- What it does: keeps a 40 mm pivot pin, or a bearing on a 40 mm shaft, from moving endwise on a robot arm.
- Held by one M10 cap screw of class 8.8, head 16 mm across, in the pin's end. The screw is set with thread locker.
- Place A, two per robot: the pin ends flush with the face of a fork bored 40 mm, and the washer must overlap that face.
- Place B, one per robot: it bears on the inner ring of a bearing of 40 mm bore. The shaft ends 0.5 mm short of the ring. A swinging housing surrounds it with a pocket 51 mm across and 6 mm deep. The pocket's floor is closed but for a 20 mm hole, which the screw and its head pass. The washer goes in before the bearing, which then shuts it in.
- Side loads are small, since the links run on self-aligning bearings.
- Dusty air. 1,800 a year in all.

One washer can serve both places if it fits the tighter one. The pocket of 51 x 6 mm decides: 48 mm across and 5 thick leaves 1.5 mm all round and 1 mm in front.

At the fork, 48 mm laps the 40 mm bore by 4 mm on every side. The hole is 11 mm, so the washer can stray 0.5 mm on its screw. In the pocket nobody can centre it, since it is shut in behind the bearing, but 1 mm is left beside it even when it has strayed. At 50 mm across the pocket would leave only the 0.5 mm that it can stray, and it could rub on the swinging housing.

It is turned from S355 bar, with both outer edges broken by 0.5 mm, and painted. Turning gives a true outside, which matters in the pocket.

At the bearing 0.5 mm lies free under the middle. The full torque of the screw, some 48 N m, pulls with about 27 kN. Between the head, at a mean radius of 6.75 mm, and the ring's edge, at 21 mm, that bends the washer across its middle with 27,000 x 14.25 / pi = 122 N m. At 48 mm across, less the hole, 5 mm of S355 gives way at 37 x 5² / 4 x 355 = 82 N m, so it would dish. The screw at the bearing is therefore tightened to 20 N m only: 27 x 20 / 48 = 11.3 kN, which bends with 51 N m. Whether 5 mm stays flat enough at that torque is to be tested on the first ones.

CAD program (CadQuery, mm):

```python
"""Pin washer."""

import cadquery as cq

PIN_HEAD_THICK = 5
PIN_WASHER = 48  # clears its pocket of 51 by 1 even when it has strayed on its screw

result = (
    cq.Workplane("XY")
    .circle(PIN_WASHER / 2)
    .extrude(PIN_HEAD_THICK)
    .edges("%CIRCLE")
    .chamfer(0.5)
    .faces(">Z")
    .workplane()
    .hole(11)
)
```
